Infrared emitters on one circuit board must not shine into the receivers on the board below. Design the screen between them; one a year.

Both boards are 96.5 x 63.5 mm, centred at x 0, y 12.85 (y rearward), with 15 mm between them. The receivers and lamps stand up to 11.5 mm above the lower board. Solder joints hang from the upper one, and foam tape 1.5 mm thick is available to stick to it.

Through the gap pass:
- posts, Ø6.35, at (±31, -14.4) and (±11, 37.5)
- a connector, 9 x 28, long side along y, at (0, 22)
- power leads, in a notch in both boards, 15 wide, from y 41.6 to the rear edge.

Screw heads, Ø5.8 and 2.2 high, hang from the upper board at (±43.75, -14.4) and (±43.75, 40.1). Two upright walls, 1.5 thick, must hang from your part at x ±5.5, held from the front edge back to y -12.

The screen has to cover the whole board and weigh little, so it is one flat sheet of black ABS, 1.5 mm thick, milled to the boards' outline with a 1.5 mm cutter. It isn't laser-cut, because ABS melts under the beam and gives off toxic fumes, hydrogen cyanide among them. Some black plastics pass infrared, so the sheet should be checked with the emitters before use.

Height settles the thickness. Below the upper board come 1.5 mm of foam tape, which clears the solder joints, and 1.5 mm of sheet. That leaves 12 mm above the lower board, 0.5 mm more than its tallest parts need.

Openings are kept close to what passes through them, since each one leaks light: 6.8 mm for the posts, 6.4 mm for the screw heads, and 10 x 29 mm for the connector. The heads hang 2.2 mm, deeper than the tape, so they need holes and not just the gap. The rear notch follows the boards'. Two slots, 1.65 mm wide, run in from the front edge to y = -12; their inner ends are filed square after milling, and the upright walls are glued into them.

CAD program (CadQuery, mm):

```python
"""Light shield."""

import cadquery as cq

SIDES = (-1, 1)
BOARD_W = 96.5
BOARD_D = 63.5
BOARD_Y = 12.85
CORNER_INSET = 4.5
CORNERS = [(s * (BOARD_W / 2 - CORNER_INSET), BOARD_Y + t * (BOARD_D / 2 - CORNER_INSET)) for t in SIDES for s in SIDES]
POSTS = [(s * x, y) for x, y in ((31, CORNERS[0][1]), (11, 37.5)) for s in SIDES]
SHIELD_T, SHIELD_HEAD_HOLE, SHIELD_SPACER_HOLE = 1.5, 6.4, 6.8
BOARD_FRONT, BOARD_REAR = BOARD_Y - BOARD_D / 2, BOARD_Y + BOARD_D / 2
BLINKER_X = 5.5
BLINKER_TAB_Y = -12
BLINKER_SLOT = SHIELD_T + 0.15
RISER_X, RISER_Y, RISER_R = 7.5, 41.6, 1  # notch in the rear edge of both boards and the shield, into which the power leads are laid
LINK_AT, LINK_WINDOW, WINDOW_R = (0, 22), (10, 29), 1  # shrouded stacking header between the two boards


def panel(u, v, radius=0):
    """A rectangular plate between two pairs of coordinates."""
    plate = (
        cq.Workplane("XY")
        .center(sum(u) / 2, sum(v) / 2)
        .rect(abs(u[1] - u[0]), abs(v[1] - v[0]))
        .extrude(SHIELD_T)
    )
    return plate.edges("|Z").fillet(radius) if radius else plate


def riser():
    return panel((-RISER_X, RISER_X), (RISER_Y, BOARD_REAR + 2 * RISER_R), RISER_R)


link_window = cq.Workplane("XY").center(*LINK_AT).rect(*LINK_WINDOW).extrude(SHIELD_T).edges("|Z").fillet(WINDOW_R)

shield = (
    panel((-BOARD_W / 2, BOARD_W / 2), (BOARD_FRONT, BOARD_REAR))
    .faces(">Z")
    .workplane(origin=(0, 0, 0))
    .pushPoints(POSTS)
    .hole(SHIELD_SPACER_HOLE)
    .pushPoints(CORNERS)
    .hole(SHIELD_HEAD_HOLE)
    .cut(riser())
    .pushPoints([(s * BLINKER_X, (BLINKER_TAB_Y + BOARD_FRONT) / 2) for s in SIDES])
    .rect(BLINKER_SLOT, BLINKER_TAB_Y - BOARD_FRONT)
    .cutThruAll()
    .cut(link_window)
)

result = shield
```
